A small air cylinder swings on an 8 mm pin at its rear, in a fork 16 mm wide that needs 12 mm clear ahead of the pin's centre, or is held there by an M22 x 1.5 nut against a bracket; this part closes that end and makes both mountings. Ahead of the pin's centre, the bracket's face lies at 5 mm, a G 1/8 fitting with a 5 mm stud enters sideways at 13 mm, the cylinder's tube (ductile steel, 20 mm bore, 1 mm wall, with a 17 x 1.5 mm O-ring) ends at 20.7 mm, and the piston's stop lands at 28 mm, with a nut 11.6 mm across and the rod's end behind it reaching 7 mm further back. The pin carries 314 N at 10 bar, reversing for 5 million double strokes in coolant mist. We make 20,000 a year and have no foundry.

The pin, the nut and the fitting compete for the same short length. The cap is sawn from an extruded 6061-T6 profile with a flat back for the fitting, turned, milled, reamed, tapped and anodised.

Two flats 15.9 mm apart enter the fork and run 13 mm ahead of the pin's centre. They cut through the M22 thread and leave about half its circumference. Pin pressure is low: 314 N on 8 x 14.9 mm is 2.6 MPa.

A pocket 12.5 mm across takes the piston's nut and carries the air past it. It ends 3.5 mm short of the eye and leaves 1.7 mm to each flat. The port breaks into it sideways. The tube's end is rolled into a groove 0.9 mm deep, with the O-ring inboard of it.

The model, in OpenSCAD:

```openscad
// Rear cap: z = 0 is the bracket's face, the threaded boss points to +z, away from the tube, and the port to +y; the pin's centre is at z = EYE_Z.

$fn = 96;
eps = 0.01;

BORE = 20;
FIT = 0.04;  // play of a close fit, off the shaft
CAP_D = 27;
CAP_BACK = 12.5;
CAP_CORNER = 2;
COLLAR_L = 15;
BOSS_D = 22;
BOSS_CHAMFER = 1.2;
TAIL_L = 19;
// ISO 6432 pivot eye, 8 H9 by 16 d13
EYE_D = 8;
EYE_W = 15.9;
EYE_Z = 5;
EYE_CHAMFER = 0.5;
FLAT_Z = -8;
// shoulder for the barrel's end
STEP_D = 22.4;
STEP_L = 0.7;
SPIGOT_D = BORE - FIT;
SPIGOT_L = 8;
LEAD_L = 0.8;
LEAD_H = 0.35;
CAP_GROOVE_D = 17.6;
CAP_GROOVE_AT = 4.5;
CAP_GROOVE_W = 2;
PORT_D = 9.728;
PORT_CORE = 8.8;
PORT_Z = -8;
// tapped right through into the pocket
PORT_THREAD_L = 10;
PORT_DEPTH = 11.5;
PORT_SINK = 10;
// air passage round the rod, and room for the piston nut
POCKET_D = 12.5;
POCKET_L = 20.5;
SPIGOT_Z = -COLLAR_L - SPIGOT_L;
DRILL_POINT = tan(90 - 118 / 2);  // height of a drill's cone over its radius
// the groove's floor and its sloping wall
CRIMP_D = 18.2;
CRIMP_FOOT = 1.9;
CRIMP_TOP = 2.8;

// The solid turned about the z axis, from [diameter, height] corners.
module turned(points) {
    rotate_extrude()
        polygon([for (p = points) [p[0] / 2, p[1]]]);
}

// The collar, as extruded: half round, with a square back for the port.
module cap_collar() {
    r = CAP_D / 2;
    translate([0, 0, -COLLAR_L])
        linear_extrude(COLLAR_L)
            hull() {
                intersection() {
                    circle(r);
                    translate([-r, -r]) square([2 * r, r]);
                }
                for (s = [1, -1])
                    translate([s * (r - CAP_CORNER), CAP_BACK - CAP_CORNER])
                        circle(CAP_CORNER);
            }
}

// Collar, threaded boss, spigot and port, before the pocket, flats and eye are cut.
module cap(boss_l) {
    groove_end = CAP_GROOVE_AT + CAP_GROOVE_W;
    spigot = [
        [0, -eps], [STEP_D, -eps], [STEP_D, STEP_L], [CRIMP_D, STEP_L],
        [CRIMP_D, CRIMP_FOOT], [SPIGOT_D, CRIMP_TOP],
        [SPIGOT_D, CAP_GROOVE_AT], [CAP_GROOVE_D, CAP_GROOVE_AT],
        [CAP_GROOVE_D, groove_end], [SPIGOT_D, groove_end],
        [SPIGOT_D, SPIGOT_L - LEAD_L], [SPIGOT_D - 2 * LEAD_H, SPIGOT_L],
        [0, SPIGOT_L]
    ];
    boss = [
        [0, -eps], [BOSS_D, -eps], [BOSS_D, boss_l - BOSS_CHAMFER],
        [BOSS_D - 2 * BOSS_CHAMFER, boss_l], [0, boss_l]
    ];
    port = [
        [0, eps], [PORT_SINK, eps], [PORT_SINK, 0],
        [PORT_D, (PORT_D - PORT_SINK) / 2], [PORT_D, -PORT_THREAD_L],
        [PORT_CORE, -PORT_THREAD_L], [PORT_CORE, -PORT_DEPTH],
        [0, -PORT_DEPTH - PORT_CORE / 2 * DRILL_POINT]
    ];
    difference() {
        union() {
            cap_collar();
            turned(boss);
            translate([0, 0, -COLLAR_L]) mirror([0, 0, 1]) turned(spigot);
        }
        translate([0, CAP_BACK, PORT_Z]) rotate([-90, 0, 0]) turned(port);
    }
}

module pocket() {
    translate([0, 0, SPIGOT_Z - eps])
        cylinder(d = POCKET_D, h = POCKET_L + eps);
}

module flats() {
    for (s = [1, -1])
        translate([s * (EYE_W + CAP_D) / 2, 0, FLAT_Z])
            linear_extrude(TAIL_L - FLAT_Z + eps)
                square([CAP_D, 2 * CAP_D], center = true);
}

// The pin's hole, chamfered at both flats.
module eye() {
    end = EYE_W / 2 + eps;
    chamfer = EYE_CHAMFER + eps;
    translate([0, 0, EYE_Z])
        rotate([0, 90, 0])
            turned([
                [0, -end], [EYE_D + 2 * chamfer, -end], [EYE_D, chamfer - end],
                [EYE_D, end - chamfer], [EYE_D + 2 * chamfer, end], [0, end]
            ]);
}

difference() {
    cap(TAIL_L);
    pocket();
    flats();
    eye();
}
```
